A laser rangefinder at 905 nm looks along an axis at a spinning 45 degree mirror, and its beam leaves sideways all round through this window, which must not throw its own reflection back into the coaxial receiver. It bridges two housings: the first has a bore of 54 mm, 6 deep, in its face, which is the datum; the second's face stands 25 away with a bore of 45, also 6 deep; the beam's plane is at 12. A retaining ring 1 mm thick with a bore of 52.4 is screwed to the first face, and the turning parts need 34 clear inside. The joints must hold against 10 m of sewage, and fifteen windows are needed a year.

A straight cylinder would send part of the beam straight back to the receiver. The two bores differ by 9 mm, so I make the clear part a cone. It leans 8 degrees, and its reflection returns 16 degrees off the beam.

Acrylic passes the near infrared and polishes well. I turn the window from cast tube, dyed dark red, and polish it. The cone's wall is an even 2 mm. At 1 bar it carries about 0.1 x 26 / 2 = 1.3 MPa, which is little for acrylic.

Each end is a 6 mm collar, 53.85 and 44.85 mm across, with a groove for a 1.5 mm O-ring. Under the grooves 1.8 mm of wall remains. At the first housing's face the diameter drops from 53.85 to 52 mm, and the retaining ring bears on that shoulder. The bore is never under 39 mm.

CAD program (build123d, mm):

```python
"""Scan window. z = 0 is the beam's plane: the face of the first housing (motor box, fore) is at z = -12, that of the second (base, aft) at z = 13."""

import math
from build123d import *

SMALL_CORD = 1.5
MOTOR_BOX_Z, BASE_Z, WINDOW_SINK = (-40, -12), (13, 53), 6
WINDOW_D, WINDOW_BORE, WINDOW_WALL = (54, 45), (48, 39), 2  # fore and aft: a cone of 8 degrees, which throws its own reflection off the receiver


def sin(degrees):
    return math.sin(math.radians(degrees))


def tan(degrees):
    return math.tan(math.radians(degrees))


def line_through(points, closed=False):
    """Straights through corners (x, y, z); a fourth number rounds that corner."""
    where, edges, ends = [Vector(*p[:3]) for p in points], [], []
    for k, point in enumerate(points):
        here = where[k]
        if len(point) < 4:
            ends.append((here, None, here))
            continue
        back, on = (where[k - 1] - here).normalized(), (where[(k + 1) % len(where)] - here).normalized()
        half = back.get_angle(on) / 2
        reach = point[3] / tan(half)
        ends.append((here + back * reach, here + (back + on).normalized() * (point[3] / sin(half) - point[3]), here + on * reach))
    for k, (start, middle, end) in enumerate(ends):
        if middle is not None:
            edges.append(Edge.make_three_point_arc(start, middle, end))
        following = ends[(k + 1) % len(ends)][0]
        if (closed or k + 1 < len(ends)) and (following - end).length > 1e-6:
            edges.append(Edge.make_line(end, following))
    return Wire(edges)


def outline(*points):
    """A face in XY through corners (x, y); a third number rounds that corner."""
    face = Face(line_through([(p[0], p[1], 0, *p[2:]) for p in points], closed=True))
    return face if face.normal_at().Z > 0 else -face


def turn(*points, mode=Mode.ADD):
    """Revolves a half section of (diameter, z) corners about Z."""
    revolve(Plane.XZ * outline(*[(p[0] / 2, *p[1:]) for p in points]), Axis.Z, mode=mode)


def drum(diameter, z0, z1, bore=0, mode=Mode.ADD):
    turn((bore, z0), (diameter, z0), (diameter, z1), (bore, z1), mode=mode)


def gland_depth(cord):
    """Radial room of an O-ring, for a squeeze of 20 %."""
    return 0.8 * cord


def seal_groove(bore, z, cord):
    width = round(1.35 * cord, 1)
    drum(bore + 1, z - width / 2, z + width / 2, bore - 2 * gland_depth(cord), Mode.SUBTRACT)


WINDOW_Z = (MOTOR_BOX_Z[1] - WINDOW_SINK, BASE_Z[0] + WINDOW_SINK)
WINDOW_SEALS = (WINDOW_Z[0] + 3.2, WINDOW_Z[1] - 3.2)

(a, b), (fore, aft), (wide, narrow), start, end = WINDOW_Z, [d - 0.15 for d in WINDOW_D], WINDOW_BORE, MOTOR_BOX_Z[1], BASE_Z[0]
with BuildPart() as part:
    turn((wide, a), (fore - 0.8, a), (fore, a + 1), (fore, start), (wide + 2 * WINDOW_WALL, start), (aft, end), (aft, b - 1), (aft - 0.8, b),
        (narrow, b), (narrow, end), (aft - 2 * WINDOW_WALL, end), (wide, start))
    for d, z in zip(WINDOW_D, WINDOW_SEALS):
        seal_groove(d, z, SMALL_CORD)

result = part.part
```
